- Lower half of a forearm controller; 100 a year.
- Datum: middle of the lid's top edge at the wrist end. x to the elbow, y away from the thumb side, depth down; mm.
- Lid: 65 × 36, meets the base at depth 7 over 1 mm foam. M2 × 14 countersunk screws at x 4 and 61, y ±10, from below, with 2 × 0.8 O-rings.
- Board: 61.4 × 30 × 1, underside at depth 7.
- Cell: 25 × 30 × 8, its edges along y rounded by 3, on 0.5 tape, centred at x 19.2, y 1.2; keep 0.8 under the board.
- Slide switch: 8.5 × 3.5 × 3.7, centred at x 23, depth 13, back at y −14.5. Fitted from inside, sealed with resin; knob moves 2 through the thumb-side wall, under a 7 × 3.4 cap.
- Strap: 25 × 2, crossing at x 45.8; a loop 31 wide is sewn to one end, and hook tape makes the other 4 thick, so neither can be threaded through a close way; yet removable.
- Splashes. Total height under 20.

Height decides the stack: board, 0.8 mm gap, cell and tape put the floor at depth 16.3, and 1.3 mm of floor closes the box at 17.6 mm. Under the board the cell fills the wrist half, so the strap crosses in the other half.

The strap's way is 26 × 2.4 mm over a bridge. A 4 mm slit across the bridge lets the sewn strap slip out edgewise for washing.

Sintered PA12 builds these hollows in one piece without a mould. Side and end walls are 1.3 to 1.5 mm, and 1 mm at the switch's knob. The rim lies 0.7 mm below the seam, so the lid squeezes the 1 mm foam by 30 %. Each screw has a boss tied to its end wall, and a pocket where the head squeezes its O-ring.

The switch is lowered inside the wall and slid outwards into a cradle, knob first. A moat 0.7 mm wide round it takes the resin, so water in the knob's slot stops there. Lips at the sides carry the board and locate the lid. Sintered faces need 0.3 mm between them, and lips 0.7 mm above the seam and 16.05 mm off the middle would clear the lid by only 0.03 mm, because its inside already leans in there. So the lips end 0.4 mm above the seam, and from the rim up their outer faces stand 15.9 mm off the middle, which leaves 0.33 mm, also square to the leaning inside.

The model, in build123d:

```python
"""Controller base. The origin is the brief's datum, but x runs towards the hand and z up, so distances to the elbow and depths are negative."""

import math
from build123d import *

M2_CLEAR = 2.4
M2_SINK = 4.6
WALL, GAP, SLIDE = 1.2, 0.2, 0.3  # SLIDE: a side, where sintered faces pass each other
BOARD_T = 1
BOX_L = 65
BOX_H = 17.6
BOX_WALL = 1.4
FLANK = (18, -6.5)
SEAM = -7
LEDGE, LEDGE_UNDER, FOOT_HALF = (21.5, -8.6), (20.2, -10.8), 18
END_WALL = 1.5
GASKET_SEAT = 0.7
BOARD = (61.4, 30)
BOARD_TOP = -6
BOX_SCREW_X = 4
BOX_SCREW_Y = 10
BOX_BOSS_D = 4.8
BOX_SCREW_SINK = 0.6
SCREW_SEAL, SCREW_SEAL_DEPTH, BOSS_FOOT = (2, 0.8), 1.65, 0.8  # O-ring, which each head wedges into a pocket and squeezes by a fifth
BOX_LIPS = [(-1, (-8, -16)), (1, (-36, -48))]  # side and length
CELL = (25, 30, 8)
TAPE_T = 0.5
SLIDER_AT, SLIDER, SLIDER_KNOB, SLIDER_TRAVEL = (-23, -14.5, -13), (8.5, 3.5, 3.7), (1.5, 3, 1.5), 2  # sealed 8.5 mm slide switch with angled pins
SLIDER_WALL = 1
CAP = (7, 3, 3.4)
MOAT = 0.7
MOAT_DEPTH = 1.2
STRAP_X, STRAP_W, STRAP_T, STRAP_Z, BRIDGE_HALF = -45.8, 25, 2, -14.4, 14.6
SLIT_W = 4  # in the bridge


def across(x):
    return Plane.YZ.offset(x)


BOX_SCREWS = [(x, y) for x in (-BOX_SCREW_X, BOX_SCREW_X - BOX_L) for y in (-BOX_SCREW_Y, BOX_SCREW_Y)]
BOX_FLOOR = BOARD_TOP - BOARD_T - 0.8 - CELL[2] - TAPE_T
RIM = SEAM - GASKET_SEAT
BELOW, ABOVE = (Align.CENTER, Align.CENTER, Align.MAX), (Align.CENTER, Align.CENTER, Align.MIN)


def rounded(points):
    """A closed outline through (a, b) or (a, b, corner radius)."""
    with BuildSketch() as s:
        Polygon(*[p[:2] for p in points], align=None)
        for p in points:
            if len(p) > 2:
                fillet(s.vertices().sort_by_distance((*p[:2], 0))[0], p[2])
    face = s.face()
    return face if face.normal_at().Z > 0 else -face


def mirrored(half):
    return half + [(-p[0], *p[1:]) for p in reversed(half)]


def block(x, y, z):
    """A box between pairs of coordinates."""
    return Solid.make_box(abs(x[1] - x[0]), abs(y[1] - y[0]), abs(z[1] - z[0]), Plane((min(x), min(y), min(z))))


def moat():
    """The channel round the power switch, where it meets the wall; origin as the switch's."""
    half = SLIDER[0] / 2 + GAP + MOAT
    return block((-half, half), (-SLIDER[1], MOAT_DEPTH - SLIDER[1]), (-SLIDER[2] / 2 - MOAT, SLIDER[2] / 2 + GAP))


channel, roof, bridge = STRAP_W + 1, STRAP_Z + STRAP_T / 2 + 0.4, STRAP_Z - STRAP_T / 2
with BuildPart() as p:
    with BuildSketch(across(0)):
        add(rounded(mirrored([(FLANK[0] + 0.3, SEAM), (*LEDGE, 0.8), (LEDGE[0], LEDGE[1] - 1.4, 0.6), LEDGE_UNDER, (FOOT_HALF, -BOX_H, 2)])))
    extrude(amount=-BOX_L)
    add(block((0, -BOX_L), (-FLANK[0] - 0.3, FLANK[0] + 0.3), (RIM, SEAM)), mode=Mode.SUBTRACT)
    with BuildSketch(across(-END_WALL)):
        add(rounded(mirrored([(FLANK[0] - BOX_WALL, SEAM), (FLANK[0] - BOX_WALL, RIM - 1), (LEDGE_UNDER[0] - BOX_WALL, LEDGE_UNDER[1], 1), (FOOT_HALF - 1.1, BOX_FLOOR, 1)])))
    extrude(amount=2 * END_WALL - BOX_L, mode=Mode.SUBTRACT)
    with Locations([(x, y, BOX_FLOOR) for x, y in BOX_SCREWS]):
        Cone(BOX_BOSS_D / 2 + BOSS_FOOT, BOX_BOSS_D / 2, 3 * BOSS_FOOT, align=ABOVE)
    # way for the strap, over a bridge; the sewn strap slips edgewise through its slit, and comes off for washing
    with BuildSketch(across(STRAP_X)):
        add(rounded(mirrored([(LEDGE_UNDER[0] - 1, roof + WALL), (FOOT_HALF - 0.8, BOX_FLOOR - 0.3)])))
    extrude(amount=channel / 2 + 0.9, both=True)
    with BuildSketch(across(STRAP_X)):
        add(rounded(mirrored([(LEDGE[0], roof), (LEDGE[0], -BOX_H)])))
        add(rounded(mirrored([(BRIDGE_HALF + 1.6, bridge, 2), (BRIDGE_HALF + 1.6, -BOX_H)])), mode=Mode.SUBTRACT)
    extrude(amount=channel / 2, both=True, mode=Mode.SUBTRACT)
    with BuildSketch(Plane.XZ):
        with Locations((STRAP_X, (bridge - BOX_H) / 2)):
            lip = bridge + BOX_H
            Rectangle(SLIT_W + lip, lip)
            with GridLocations(SLIT_W + lip, 0, 2, 1):
                Circle(lip / 2, mode=Mode.SUBTRACT)
    extrude(amount=LEDGE[0], both=True, mode=Mode.SUBTRACT)
    # the screws' bosses, each tied to its end wall
    with Locations([(x, y, SEAM) for x, y in BOX_SCREWS]):
        Cylinder(BOX_BOSS_D / 2, SEAM - BOX_FLOOR, align=BELOW)
    for x, y in BOX_SCREWS:
        add(block((x, x + math.copysign(BOX_SCREW_X - 1, x + BOX_L / 2)), (y - END_WALL, y + END_WALL), (BOX_FLOOR, RIM)))
    with Locations([Location((x, y, BOX_SCREW_SINK - BOX_H), (180, 0, 0)) for x, y in BOX_SCREWS]):
        CounterSinkHole(M2_CLEAR / 2, M2_SINK / 2, BOX_H, 90)
        Cylinder(SCREW_SEAL[0] / 2 + SCREW_SEAL[1], SCREW_SEAL_DEPTH, align=BELOW, mode=Mode.SUBTRACT)
    # rib that props the middle of the board, where a key above it is pressed, and the lips that carry the board and locate the lid
    add(block((STRAP_X + channel / 2, STRAP_X + channel / 2 + 0.9), (-4, 12), (roof, SEAM)))
    for side, span in BOX_LIPS:
        # they end below the lean of the lid's inside, and stay 0.33 off it
        add(block(span, (side * (BOARD[1] / 2 + 0.25), side * (FLANK[0] - 2.1)), (SEAM, SEAM + 0.4)))
        add(block(span, (side * (BOARD[1] / 2 - 0.8), side * (FLANK[0] - 2.1)), (RIM, SEAM)))
        add(block(span, (side * (BOARD[1] / 2 - 0.8), side * (FLANK[0] - 1)), (RIM - 1, RIM)))
    # cradle that takes the power switch from inside, its pins up; the slot for its knob, and the flat for its cap
    x, y, z = SLIDER_AT
    half, front, top = SLIDER[0] / 2 + GAP, y - SLIDER[1], z + SLIDER[2] / 2
    outside = half + MOAT + SLIDER_WALL
    with BuildSketch(across(x)):
        skin, ledge = front - SLIDER_WALL, LEDGE[1] - 1
        add(rounded([(y, -BOX_H), (y, top), (front, top), (front, ledge), (skin, ledge), (skin, -BOX_H, 2.4)]))
    extrude(amount=outside, both=True)
    add(block((x - half, x + half), (y, front), (top - SLIDER[2], top + GAP)), mode=Mode.SUBTRACT)
    add(Pos(SLIDER_AT) * moat(), mode=Mode.SUBTRACT)
    for size, start in ((SLIDER_KNOB, front), (CAP, front - SLIDER_WALL)):
        with Locations((x, start, z)):
            Box(size[0] + SLIDER_TRAVEL + 2 * SLIDE, CAP[1], size[2] + 2 * GAP, align=(Align.CENTER, Align.MAX, Align.CENTER), mode=Mode.SUBTRACT)

result = p.part
```
